- Drives the hollow input shaft of a robot's base reducer from a motor beside it, slowing it 1.6 times.
- Shaft: Ø45 outside, Ø36 bore, standing 13 mm out of the reducer's back face. Its end has six M3 threads on Ø40.5.
- A Ø28 cable tube, which turns only with the robot's arm, comes out through the shaft and past its end.
- Belt: 3GT teeth, 3 mm pitch, 9 mm wide, its middle 11.5 mm from the reducer's back face. The motor's pulley has 50 teeth and a flange on either side.
- Up to 5 Nm at about 3150 rpm, reversing all day.
- Closed, dry space. 300 a year.

50 teeth × 1.6 makes 80 teeth, Ø75.6 over the tips. The toothed face is 10 mm wide for the 9 mm belt. One Ø80 flange beside it is enough, because the motor's pulley guides the belt on both sides.

The shaft is a thin tube, so a keyway would cut deep into its 4.5 mm wall. The pulley is bolted to the shaft's end instead, through a 3.5 mm web. 5 Nm at 20.25 mm radius is 247 N, about 41 N of friction per screw. A short Ø45 bore centres it on the shaft.

The web's Ø34 hole leaves 3 mm all round the cable tube. The reducer side is dished, Ø66 and 9 mm deep, which takes weight out of a part that reverses constantly.

It is turned from 6061, with the grooves milled. They have the 3GT groove form, 1.2 mm deep, with the tips rounded by about 0.25 mm. Plain 2 mm slots would have sharp edges, which would wear the roots of the belt's teeth. They would also be about 0.2 mm too wide at half depth, which is play at every reversal. A 1.5 mm end mill cuts the form from the open end, since the flange is in the way of a form cutter.

The part in build123d (millimetres):

```python
"""J1 pulley. Centred on the hollow shaft, and held to its end by six screws.
z = 0 is the flange's end face, 0.5 mm off the reducer's back face; z points away from the reducer."""

import math
from collections import namedtuple
from build123d import *

LEAD_IN = 0.5
PITCH = {2.5: 0.45, 3: 0.5, 4: 0.7, 5: 0.8, 6: 1.0, 8: 1.25, 10: 1.0, 16: 1.5}
CLEAR = {3: 3.4, 4: 4.5, 5: 5.5, 6: 6.6, 8: 9, 10: 11}
Seal = namedtuple("Seal", "shaft d width")
Unit = namedtuple("Unit", "size teeth d t ring_d ring_t bolts count m ring_bolts ring_count recess bore shaft tail o_ring hole seal grams")
J1_UNIT = Unit(32, 50, 142, 25, 110, 23, 132, 12, 5, 100, 16, 4, 36, 45, 13, 84, 64, Seal(110, 120, 7), (1000, 700, 1250, 650))
J1_SHAFT_BOLTS = 40.5
Key = namedtuple("Key", "w length shaft hub")
Stage = namedtuple("Stage", "teeth belt hub face m grub key")
BELT_PITCH = 3
PITCH_LINE = 0.38
# The 3GT groove, as depth under the tips and half width: the ends and middles of the arcs that make its rounded tip, its flank and its floor
GROOVE = [(0.015, 1.155), (0.077, 0.989), (0.233, 0.904), (0.606, 0.8), (0.942, 0.605), (1.184, 0)]
PULLEY_RIM = 2
LARGE = Stage(50, 9, 6, 10, 3, 6, Key(5, 16, 3, 2.3))
J1_STAGE, J1_PULLEY_DISH, J1_PULLEY_WEB = LARGE._replace(teeth=80), (66, 9), 3.5  # the J1 pulley is bolted to its shaft's end
PULLEY_GAP = 0.5
Holes = namedtuple("Holes", "face spots d depth kind head", defaults=("drill", None))
Seat = namedtuple("Seat", "face d depth lead", defaults=(LEAD_IN,))


def face(origin, normal, u):
    return Plane(origin=origin, x_dir=u, z_dir=normal)


def polar(r, angle):
    return (r * math.cos(math.radians(angle)), r * math.sin(math.radians(angle)))


def circle_of(d, count, start=0):
    return tuple(polar(d / 2, start + 360 * k / count) for k in range(count))


def outline(points, radius=0):
    turning = sum(a[0] * b[1] - a[1] * b[0] for a, b in zip(points, [*points[1:], points[0]]))
    with BuildSketch() as sketch:
        Polygon(*(points if turning > 0 else points[::-1]), align=None)
        if radius:
            fillet(sketch.vertices(), radius)
    return sketch.sketch


def chamfered(profile):
    """A corner with a third number is broken by that much."""
    points = []
    for before, corner, after in zip(profile[-1:] + profile[:-1], profile, profile[1:] + profile[:1]):
        if len(corner) < 3 or not corner[2]:
            points.append(tuple(corner[:2]))
            continue
        for other in (before, after):
            share = corner[2] / math.dist(corner[:2], other[:2])
            points.append(tuple(c + (o - c) * share for c, o in zip(corner[:2], other)))
    return points


def spin(profile, plane=Plane.XY, mode=Mode.ADD):
    """Revolves (r, z) corners about a plane's z."""
    section = face(plane.origin, -plane.y_dir, plane.x_dir)
    revolve(section * outline(chamfered(profile)), Axis(plane.origin, plane.z_dir), mode=mode)


def drill_depth(holes):
    return holes.depth + (3 * PITCH[holes.d] if holes.kind == "tap" else 0)


def cut(*features):
    for f in features:
        if isinstance(f, Seat):
            r = f.d / 2
            mouth = [(r, -f.lead), (r + f.lead, 0)] if f.lead else []
            spin([(0, -f.depth), (r, -f.depth), *mouth, (r + f.lead, 1), (0, 1)], f.face, Mode.SUBTRACT)
            continue
        r = f.d / 2
        low = [(0, -drill_depth(f)), (r - PITCH[f.d] / 2, -drill_depth(f)), (r - PITCH[f.d] / 2, -f.depth)] if f.kind == "tap" else [(0, -f.depth)]
        top = [(r, -f.head[1]), (f.head[0] / 2, -f.head[1]), (f.head[0] / 2, 0)] if f.head else [(r, 0)]
        with BuildPart() as tool:
            spin([*low, (r, -f.depth), *top, (0, 0)])
        with Locations(f.face), Locations(*f.spots):
            add(tool.part, mode=Mode.SUBTRACT)


def tip_radius(stage):
    return stage.teeth * BELT_PITCH / (2 * math.pi) - PITCH_LINE


def groove_form():
    """u = 0 at the tips, and u points outward."""
    points = [(-depth, half) for depth, half in GROOVE] + [(-depth, -half) for depth, half in GROOVE[-2::-1]]
    with BuildSketch() as sketch:
        with BuildLine():
            for k in range(0, len(points) - 1, 2):
                ThreePointArc(*points[k:k + 3])
            Polyline(points[-1], (1, points[-1][1]), (1, points[0][1]), points[0])
        make_face()
    return sketch.sketch


def hub_radius(stage):
    return math.ceil(tip_radius(stage) + PULLEY_RIM)


def cut_teeth(stage, start):
    with BuildSketch(Plane.XY.offset(start)) as grooves:
        with PolarLocations(tip_radius(stage), stage.teeth):
            add(groove_form())
    extrude(grooves.sketch, stage.face, mode=Mode.SUBTRACT)


J1_SHAFT_END, J1_SHAFT_SPOTS = J1_UNIT.tail - PULLEY_GAP, circle_of(J1_SHAFT_BOLTS, 6)
J1_PULLEY_END = J1_SHAFT_END + J1_PULLEY_WEB
J1_PULLEY_PROFILE = [(J1_PULLEY_DISH[0] / 2, 0, 0.3), (hub_radius(J1_STAGE), 0, 0.3), (hub_radius(J1_STAGE), J1_STAGE.hub, 0.3), (tip_radius(J1_STAGE), J1_STAGE.hub),
                     (tip_radius(J1_STAGE), J1_PULLEY_END), (J1_UNIT.bore / 2 - 1, J1_PULLEY_END, 0.3), (J1_UNIT.bore / 2 - 1, J1_SHAFT_END), (J1_UNIT.shaft / 2, J1_SHAFT_END),
                     (J1_UNIT.shaft / 2, J1_PULLEY_DISH[1], LEAD_IN), (J1_PULLEY_DISH[0] / 2, J1_PULLEY_DISH[1])]
J1_PULLEY_HOLES = Holes(Plane.XY.offset(J1_PULLEY_END), J1_SHAFT_SPOTS, CLEAR[3], J1_PULLEY_WEB)

with BuildPart() as part:
    spin(J1_PULLEY_PROFILE)
    cut_teeth(J1_STAGE, J1_STAGE.hub)
    cut(J1_PULLEY_HOLES)

result = part.part
```
